Under the plastic skin of a robot's lifting platform, a stiff plate takes the weight of a rack. The rack weighs 80 kg, with its centre of gravity up to 50 mm off the middle, and may rest only near the platform's two ends, so each end edge can see 460 N. Two aluminium beams, 490 mm long across the robot and 40 wide, support the plate at y = −122 and y = 110 from its middle. Lifting posts are screwed to the beams from above at (0, −122) and (±190, 110); those screw heads are 10 mm across and 6 mm high. The skin rests on top and is cross-shaped inside: 504 × 622 mm overall, with the corners beyond x = ±152 and y = ±207 cut away so that hands reach a stop button below. It has an 11 mm hole over each post screw and a 4 mm hole at (−211, 123), and needs four M3 fixing points. The yearly number is 100.

The plate must be flat, light and stiff, so I laser-cut it from 6 mm 6061-T6 and then countersink and tap it.

It follows the skin's cross at 498 × 616 mm, about 3 mm inside it all round, and so keeps the corners open.

The longest overhang runs from the rear beam's edge at y = 130 to the end at 308. There 460 N × 178 mm bends a section of 498 × 6 mm, which gives 27 MPa.

Twelve countersunk M5 screws, six to each beam, tie plate and beams together and leave the top flat for the skin. Holes of 11 mm let the post screws bear on the beams themselves, and their 6 mm heads end level with the plate. The whole platform can so be lifted off by three screws. Four tapped M3 holes near the side edges hold the skin. There is also one 4 mm hole.

CAD program (FreeCAD, mm):

```python
"""Carrier plate."""

import FreeCAD as App
import Part
from FreeCAD import Vector


def mirrored(points):
    """The points and their images across the robot's centre line."""
    return [(s * x, y) for x, y in points for s in ((1, -1) if x else (1,))]


CLEAR = {3: 3.4, 4: 4.5, 5: 5.5, 6: 6.6}
SINK = {3: 7.0, 4: 9.2, 5: 11.4, 6: 13.7}  # ISO 10642 heads lie just under the face
JACKS = [(0, -122), (190, 110), (-190, 110)]
PLATFORM = (512, 630)
NOTCH_X = 156
NOTCH_Y = 211
PLATFORM_R = 25
PLATFORM_POST_HOLE = 11
PLATFORM_SCREWS = mirrored([(232, -146), (232, 134)])
PLATFORM_PIN, PLATFORM_PIN_D = (-211, 123), 4
CARRIER_T, CARRIER_INSET = 6, 7
BEAM_Y = (JACKS[0][1], JACKS[1][1])
BEAM_SCREWS = mirrored([(60, 0), (145, 0), (228, -8)])


def bore(shape, d, z0, z1, at):
    return shape.cut([Part.makeCylinder(d / 2, z1 - z0, Vector(x, y, z0)) for x, y in at])


def countersunk(shape, d, face, at):
    shape = bore(shape, CLEAR[d], face - 10, face, at)
    r = SINK[d] / 2
    return shape.cut([Part.makeCone(r, 0, r, Vector(x, y, face), Vector(0, 0, -1)) for x, y in at])


def repeated(points, places):
    return [(px + x, py + y) for px, py in places for x, y in points]


CARRIER_SCREWS = repeated(BEAM_SCREWS, [(0, y) for y in BEAM_Y])


def corner_edges(shape, x, y):
    """The upright edges at (+-x, +-y)."""
    return [e for e in shape.Edges
            if abs(abs(e.CenterOfMass.x) - x) < 0.01 and abs(abs(e.CenterOfMass.y) - y) < 0.01]


def platform_plate(inset, t):
    x, y, notch_x, notch_y = PLATFORM[0] / 2 - inset, PLATFORM[1] / 2 - inset, NOTCH_X - inset, NOTCH_Y - inset
    wide = Part.makeBox(2 * x, 2 * notch_y, t, Vector(-x, -notch_y, 0))
    long = Part.makeBox(2 * notch_x, 2 * y, t, Vector(-notch_x, -y, 0))
    plan = wide.fuse(long).removeSplitter()
    outer = corner_edges(plan, x, notch_y) + corner_edges(plan, notch_x, y)
    plan = plan.makeFillet(PLATFORM_R - inset, outer)
    inner = corner_edges(plan, notch_x, notch_y)
    return plan.makeFillet(PLATFORM_R + inset, inner)


plate = platform_plate(CARRIER_INSET, CARRIER_T)
plate = bore(plate, PLATFORM_POST_HOLE, 0, CARRIER_T, JACKS)
plate = bore(plate, PLATFORM_PIN_D, 0, CARRIER_T, [PLATFORM_PIN])
plate = bore(plate, 3, 0, CARRIER_T, PLATFORM_SCREWS)
plate = countersunk(plate, 5, CARRIER_T, CARRIER_SCREWS)

result = plate
Part.show(result)
```
